Two of these hold a light front cover (under 0.2 kg) on an instrument, one at each end; that makes 3,000 a year. The user squeezes both and pulls. Datum: middle of the cover's front face; x outward to the side, y back, z up.

The root is bonded into a pocket in the cover's corner: x from 166.35 to the cover's end wall, y 2.5 to 6, 40.3 high about z 0. The visible part fills a half-round notch of 20.6 radius in the side panel, centred at y 10.4, z 0, and should lie flush with the panel's outer face at x 172.5.

Inside the panel, a rim has its inner face at x 168 and its rear edge at y 32.8. That edge is what you hold on to. Stops on the cover let the part turn inward by 4° and no further.

Pressing must take less than 20 N, and the cover has to snap back on without pressing. Expect a few thousand operations, and wiping with a damp cloth.

One moulding can be root, spring, push button and hook. Polycarbonate bends often without cracking and stays tough at the thin section.

The spring is a leaf 1.2 mm thick and 24 mm wide, free for 4.6 mm between the root and the ear. At the 4° stop its strain is 0.6 × 0.07 / 4.6 = 0.9% on average and about 1.1% at the root, which is modest for this plastic. With E at 2300 MPa, that takes 120 N mm, or 10 N at the middle of the ear.

Where the leaf meets the root and the ear, on the face that each press stretches, sharp inside corners would about double the strain, to over 2%. Polycarbonate is sensitive to notches and might crack there within the few thousand operations. These corners and those at the leaf's two edges are therefore rounded to 0.6 mm, half the leaf's thickness, which adds only about 15%. Lips 0.7 mm high on the root and the ear carry the radii and leave 3.2 mm of leaf between them. Even if only this bent, the strain at the root would be 1.5%, or 1.7% with that addition, and the press 14 N, still under 20 N.

The barb stands 0.2 mm behind the rim and overlaps it by 1 mm. It lies 25 mm from the bend, so 4° moves it 1.7 mm and frees it with 0.7 mm to spare. Its back slopes at about 28°, so pushing the cover on bends the leaf by itself.

The ear is a half disc of 20 mm radius, flush with the panel and cored from behind to 1.6 mm walls. The root is 40 mm high and follows the inside of the cover's corner, which leaves 0.15 mm for adhesive at its back and ends.

CAD program (build123d, mm):

```python
"""Catch for the right-hand end. x and y are the brief's; z = 70 here is the brief's z = 0."""

from build123d import *

WIDTH, DEPTH, HEIGHT = 345, 435, 140
HALF, MID = WIDTH / 2, HEIGHT / 2
WALL, DRAFT = 2.5, 1
INNER_R, SHUT_OFF = WALL / 2, 3  # inside corners; lean of faces along which cavity and core shut
BAND = (16.5, 123.5)  # front cover and side panels
SEAM_Y = 10.4
COVER_D = 10
EAR_R = 20
LEAF_X = (166.5, 167.7)
LEAF_Y = 6
LEAF_W = 24
LEAF_R = 0.6  # inside corners at the leaf's ends
BARB_Y = 33
CATCH_X = 168
COVER_RIM = 2.2


def about(middle, size):
    return middle - size / 2, middle + size / 2


CUT = Mode.SUBTRACT


def level(z):
    return Plane.XY.offset(z)


def front(y):
    """Sketch plane in x and z; depths count toward the viewer."""
    return Plane.XZ.offset(-y)


def side(x):
    return Plane.YZ.offset(x)


def outline(points, r=0):
    with BuildSketch() as sketch:
        Polygon(*points, align=None)
        if r:
            fillet(sketch.vertices(), r)
    return sketch.sketch


def rect(u, v, r=0):
    (u0, u1), (v0, v1) = sorted(u), sorted(v)
    return outline([(u0, v0), (u1, v0), (u1, v1), (u0, v1)], r)


def discs(d, *points):
    with BuildSketch() as sketch:
        with Locations(*(points or [(0, 0)])):
            Circle(d / 2)
    return sketch.sketch


def prism(sketch, plane, depth, draft=0):
    """A sketch extruded from a plane, narrowing by the draft."""
    with BuildPart() as solid:
        extrude(sketch, abs(depth), dir=(0, 0, 1), taper=draft)
        if depth < 0:
            mirror(about=Plane.XY, mode=Mode.REPLACE)
    return plane.location * solid.part


def block(x, y, z):
    return prism(rect(x, y), level(z[0]), z[1] - z[0])


def hollow(sketch, plane, depth, draft=DRAFT):
    """The inside of a moulding, its floor rounded into its walls."""
    with BuildPart() as room:
        add(prism(sketch, plane, depth, draft))
        fillet(room.faces().sort_by(Axis(plane.origin, plane.z_dir * depth))[-1].edges(), INNER_R)
    return room.part


def cover_hollow():
    return hollow(rect(about(0, WIDTH - 2 * COVER_RIM), (BAND[0] + COVER_RIM, BAND[1] - COVER_RIM), 1.8), front(COVER_D), COVER_D - WALL, SHUT_OFF)


def ear(inset):
    return discs(2 * (EAR_R - inset), (SEAM_Y, MID)) & rect((SEAM_Y + 0.2 + inset, DEPTH), BAND)


def ear_hollow(wall=1.6):
    return prism(ear(wall), side(LEAF_X[0]), HALF - LEAF_X[0] - wall, DRAFT)


def leaf_spring():
    """The leaf between lips on the root and the ear, rounded into them at its outer face and its two edges."""
    low, high = LEAF_Y + 0.05, SEAM_Y + 0.15  # the outer radii end just clear of the drafted faces of root and ear
    notch = (low + LEAF_R + 0.05, high - LEAF_R - 0.05)  # the edges' radii stay clear of the outer ones
    with BuildPart() as leaf:
        add(block((LEAF_X[0], LEAF_X[1] + 1), (LEAF_Y - 1, SEAM_Y + 1), about(MID, 2 * EAR_R - 2)))
        add(prism(rect((LEAF_X[1], HALF), (low, high), LEAF_R), level(0), HEIGHT), mode=CUT)
        for up in (-1, 1):
            edge = MID + up * LEAF_W / 2
            add(prism(rect(notch, (edge, edge + up * EAR_R), LEAF_R), side(0), HALF), mode=CUT)
    return leaf.part


back, face = LEAF_X
with BuildPart() as catch:
    add(prism(ear(0), side(back), HALF - back, DRAFT))
    fillet(catch.faces().sort_by(Axis.X)[-1].edges(), 0.6)
    add(ear_hollow(), mode=CUT)
    add(leaf_spring())
    add(prism(rect((0, LEAF_Y), about(MID, 2 * EAR_R)), side(back), HALF - back, DRAFT) & cover_hollow())  # the root fills the cover's corner
    barb = [(back, BARB_Y - 4), (face, BARB_Y - 4), (face, BARB_Y), (CATCH_X + 1, BARB_Y), (CATCH_X + 1, BARB_Y + 0.6), (back + 0.7, BARB_Y + 4), (back, BARB_Y + 4)]
    add(prism(outline(barb), level(MID - 4), 8))

result = catch.part
```
